This is the floor plate of a welded steel machine base, and it also has to keep the base square in plan.

Datum: the middle of the base, x along the short side. It lies on four rails, each 40 mm wide, whose centrelines form a rectangle of 1,150 x 1,350 mm. Legs of 50 mm square tube stand on the rectangle's corners and pass up through the deck's level. A 60 mm wide bearer runs beneath along y at x = 308. Two columns of 220 x 100 mm stand on the deck at (370, ±600), and a 60 mm square post at (308, 50); the bearer, and rails higher up, take their load.

An air fitting with a 16.7 mm thread passes through at (-500, -280). Hose clips for 6.6 mm holes sit at (240, 300), (240, -20) and (240, -340). 20 a year, painted with the base.

The bearer and the rails higher up carry the columns, so the plate works mainly in shear, holding the rails square. S235 at 3 mm is ample for that and thick enough to weld without burning through.

I cut it to 1,150 x 1,350 mm, so that its edges lie on the rails' centrelines. That leaves 20 mm of each rail outside the edge for a fillet weld from above.

Each corner has a 31 mm square notch. The leg takes up 25 mm of it, and the 6 mm left over clears the weld round the leg.

The laser cuts the outline and all the holes together: 17 mm for the air fitting and three of 6.6 mm for the clips. With no folds, the plate drops flat on the rails.

The part in FreeCAD (millimetres):

```python
"""Deck."""

import FreeCAD as App
import Part
from FreeCAD import Vector

CLEAR = {4: 4.5, 5: 5.5, 6: 6.6, 8: 9, 10: 11, 12: 13.5}  # clearance holes, ISO 273 medium
BASE_L = 1200
BASE_W = 1400
MID = BASE_W / 2
LEG = (50, 50, 4)
PANEL_T = 3
AIR_INLET = (100, 420)  # G3/8 through the deck
DECK_CLIP_X = 840
DECK_CLIP_YS = (1000, 680, 360)


def less(p, origin):
    return p[0] - origin[0], p[1] - origin[1]


def circles(points, d):
    return [Part.makeCylinder(d / 2, PANEL_T + 2, Vector(x, y, -1)) for x, y in points]


w, h = BASE_L - LEG[0], BASE_W - LEG[1]
deck = Part.makeBox(w, h, PANEL_T, Vector(-w / 2, -h / 2, 0))

notch_l, notch_w = LEG[0] + 12, LEG[1] + 12  # clears the legs and their welds
cuts = [
    Part.makeBox(notch_l, notch_w, PANEL_T + 2, Vector(x - notch_l / 2, y - notch_w / 2, -1))
    for x in (-w / 2, w / 2)
    for y in (-h / 2, h / 2)
]
cuts += circles([less(AIR_INLET, (BASE_L / 2, MID))], 17)
cuts += circles([(DECK_CLIP_X - BASE_L / 2, y - MID) for y in DECK_CLIP_YS], CLEAR[6])
deck = deck.cut(cuts)

result = deck
Part.show(result)
```
